- Job: closes the free end of a magnetic stirring rotor and runs in its bearing. The drive is at the other end.
- Rotor: a 304 stainless tube, 18 mm outside and 16 mm inside. Distances count from its end face.
- Inside the tube, the first magnet begins 13 mm in.
- Bearing: a 608 (8 x 22 x 7 mm). Its near face stands 6 mm out from the tube. The inner ring's face is 12.5 mm across; the outer ring starts at 12.7.
- Beyond the bearing, a bore 17 mm across is open to 16 mm from the tube.
- Loads: about 4 N of rotor weight and 20 N along the axis from a spring washer, at 750 rpm.
- Heat: up to 180 °C, under a hot block.
- Quantity: 60 a year.

Loads are tiny, so fits and heat settle this piece. It is a stepped plug turned from 303 stainless bar: 303 cuts freely, expands like the 304 tube, and is hardly magnetic, so the strong magnet behind it doesn't pull it askew while it is being bonded.

The plug is 15.9 mm across and 12 mm long. That leaves 0.05 mm all round for a heat-resistant adhesive and 1 mm to the magnet. Its 600 mm² of bond carries 20 N, about 0.03 MPa. A flange of the tube's own diameter, 2 mm thick, sets the depth.

A shoulder 11 mm across brings the bearing to its 6 mm. It bears on the inner ring only; at 13 mm it would rub on the outer one. The 8 mm journal is 8 mm long, 1 mm more than the bearing, with a 0.5 mm chamfer to lead the ring on.

CAD program (CadQuery, mm):

```python
"""Rotor plain end."""

import cadquery as cq

ROTOR_D = 18

journal = 8

r = ROTOR_D / 2
end = (
    cq.Workplane("XZ")
    .polyline([
        (0, -12),
        (r - 1.55, -12),
        (r - 1.05, -11.5),
        (r - 1.05, 0),
        (r, 0),
        (r, 2),
        (5.5, 2),
        (5.5, 6),
        (4, 6),
        (4, 5.5 + journal),
        (3.5, 6 + journal),
        (0, 6 + journal),
    ])
    .close()
    .revolve(360, (0, 0), (0, 1))
)

result = end
```
